- Last gear of a 2 t chain hoist; it turns the liftwheel, at about 2 rpm.
- Two opposite pinions drive it, 46 mm from its axis: module 2, 8 teeth, profile shift 0.5. The stage's ratio is 37 to 8.
- It sits on the liftwheel's hexagon, 29.86 mm across flats and 27 mm long, which starts at a ball bearing. A circlip for a 28 mm shaft follows directly behind the hexagon.
- The bearing's inner ring is 43.6 mm across and turns with the gear. The outer ring stands still.
- Other gears turn 32.6 mm behind the bearing's face and reach almost to the axis.
- The housing leaves a radius of 52 mm.
- Torque is 600 N m at the rated load and 950 N m on overload, shared by both pinions.
- Greased once, at assembly. 4,000 a year.

The pinions set the teeth: module 2, and 37 of them. No profile shift is needed here, as the pinions' own shift fills the 46 mm centres. The tip diameter is 78 mm.

At the rated load each pinion pushes with 300 N m / 37.8 mm = 7.9 kN. With teeth 30.5 mm wide, the root bends to about 7,900 / (30.5 x 2 x 0.38) = 340 MPa, and to 540 MPa on overload. Case-hardened 16MnCr5 carries that and resists wear with only one filling of grease.

The gear is 31.5 mm long and nearly fills the space before the next gears, so no circlip fits behind it. A recess, 44 mm across and 4.5 mm deep, takes the circlip inside the gear and leaves the hexagon its full 27 mm.

In front, a boss 42 mm across and 1 mm high touches only the bearing's inner ring. The blank is forged and turned, the 30 mm hexagon broached, and the teeth hobbed before hardening.

The model, in build123d:

```python
"""Load gear. z = 0 is its back, 31.5 mm behind the bearing's face; z runs toward the bearing."""

import math
from build123d import *

def polar(r, degrees):
    return Vector(r, 0).rotate(Axis.Z, degrees)


BEARING_RACE = 43.6
HEX_AF = 30
HEX_L = 27
PRESSURE_ANGLE = 20
BACKLASH = 0.08
SLOW_MODULE = 2
SLOW_TEETH = 37
SLOW_SHIFT = 0
SLOW_W = 31.5
CLIP_RECESS = 44


def turned(*section):
    """A round body from the corners of its section: (diameter, z), with a chamfer or, negative, a radius as a third size."""
    with BuildPart() as body:
        with BuildSketch(Plane.XZ) as half:
            Polygon(*[(d / 2, z) for d, z, *_ in section], align=None)
            for d, z, size in (corner for corner in section if len(corner) == 3):
                (chamfer if size > 0 else fillet)(half.vertices().sort_by_distance((d / 2, z))[0], abs(size))
        revolve(axis=Axis.Z)
    return body.part


def flank(module, teeth, shift, tip_d, play=-BACKLASH):
    """Points (radius, degrees from the tooth's middle) up one involute flank, from the root to the tip."""
    def involute(angle):
        return math.tan(angle) - angle

    alpha, pitch = math.radians(PRESSURE_ANGLE), module * teeth / 2
    base, root = pitch * math.cos(alpha), pitch + (shift - 1.25) * module
    half = (module * (math.pi / 2 + 2 * shift * math.tan(alpha)) + play) / (2 * pitch) + involute(alpha)
    start = max(base, root)
    radii = [root] * (root < base) + [start + (tip_d / 2 - start) * (step / 5) ** 1.5 for step in range(6)]
    return [(r, math.degrees(half - involute(math.acos(min(base / r, 1))))) for r in radii]


def tooth_gaps(module, teeth, shift, tip_d):
    """What the hob takes out; a tooth stands on +x."""
    points, step = flank(module, teeth, shift, tip_d + 0.1), 360 / teeth
    with BuildSketch() as gap:
        with BuildLine():
            sides = [[polar(r, angle) for r, angle in points], [polar(r, step - angle) for r, angle in points]]
            for side in sides:
                Spline(side[-6:])
                if len(side) > 6:
                    Line(side[:2])
            ThreePointArc(sides[0][0], polar(points[0][0], step / 2), sides[1][0])
            Polyline(sides[0][-1], polar(tip_d / 2 + 2 * module, step / 2), sides[1][-1])
        make_face()
    return [gap.face().rotate(Axis.Z, tooth * step) for tooth in range(teeth)]


def gear_tip(module, teeth, shift):
    return module * (teeth + 2 + 2 * shift)


LOAD_GEAR = (SLOW_MODULE, SLOW_TEETH, SLOW_SHIFT)


def load_gear_blank():
    tip, boss, recess = gear_tip(*LOAD_GEAR), BEARING_RACE - 1.6, SLOW_W - HEX_L  # the boss bears on the inner ring alone
    return turned((HEX_AF - 1, recess), (CLIP_RECESS, recess), (CLIP_RECESS, 0), (tip, 0, 0.5), (tip, SLOW_W - 1, 0.5), (boss, SLOW_W - 1),
                  (boss, SLOW_W), (HEX_AF - 1, SLOW_W))


with BuildPart() as gear:
    add(load_gear_blank())
    with BuildSketch():
        add(tooth_gaps(*LOAD_GEAR, gear_tip(*LOAD_GEAR)))
        RegularPolygon(HEX_AF / 2, 6, major_radius=False)
    extrude(amount=SLOW_W, mode=Mode.SUBTRACT)

result = gear.part
```
